Two battery packs ride side by side under a quadcopter, and the camera gimbal hangs below them. The tray between has to carry both. Datum: the centre of the pack floor.

Each pack is 64 wide, 165 long and 1.3 kg, centred 32.5 mm left or right. A 20 mm strap runs lengthwise round each pack and under the tray. Four clamps hold the tray from above by M3 threads at (±77.5, ±65). Four 6 mm posts with M3 threads hang below at (±74, ±52), with 3.6 kg of gimbal and camera. The gimbal's steel studs end 8 mm below the pack floor, at (±50, ±50).

Landings reach 3 g. Stay within 95 mm of the centre sideways, because of the legs. It must be light. One hundred a year.

The gimbal's posts stand only 13.5 mm from the clamps, so its load hardly bends the tray. The packs do. At 3 g each side takes 38 N, with a lever of 45 mm from the clamps to a pack's middle.

Phenolic laminate, 3 mm thick, is light and does not conduct under the packs. Routing needs no tool of its own. Through the windows 87 mm of section remains, so 1,720 N mm gives 13 MPa, which is low for this laminate.

The plate is 168 by 200 mm, enough to reach past the clamps and the pack ends. Slots 24 by 4.4 mm at each pack end pass the straps. Eight windows save weight. The outer four are only 32 mm long and stop short of the gimbal's studs, so there is always laminate between a stud and a pack.

CAD program (CadQuery, mm):

```python
"""Battery tray. z = 0 is its underside; the pack floor is its top, at z = 3."""

import cadquery as cq

THICK = 3
M3_CLEAR = 3.4
STRAP_W = 20
RAIL_X = 77.5
TRAY_W = 168
TRAY_L = 200
TRAY_CLAMP_Y = 65
PACK_X, PACK = 32.5, (64, 165, 54)
STANDOFF_AT = (74, 52)


def four(x, y):
    return [(x, y), (-x, y), (-x, -y), (x, -y)]


def rounded(points, width, length, radius):
    return (
        cq.Workplane("XY")
        .pushPoints(points)
        .rect(width, length)
        .extrude(THICK)
        .edges("|Z")
        .fillet(radius)
    )


result = (
    rounded([(0, 0)], TRAY_W, TRAY_L, 10)
    .faces(">Z")
    .workplane(origin=(0, 0, THICK))
    .pushPoints(four(RAIL_X, TRAY_CLAMP_Y) + four(*STANDOFF_AT))
    .hole(M3_CLEAR)
    .cut(rounded(four(PACK_X, PACK[1] / 2 + 2), STRAP_W + 4, 4.4, 1.8))  # for the straps
    .cut(rounded(four(PACK_X, 19), 46, 26, 6))
    .cut(rounded(four(PACK_X - 7, 57), 32, 26, 6))  # shorter, so that the tray shields the packs from the gimbal's studs
)
```
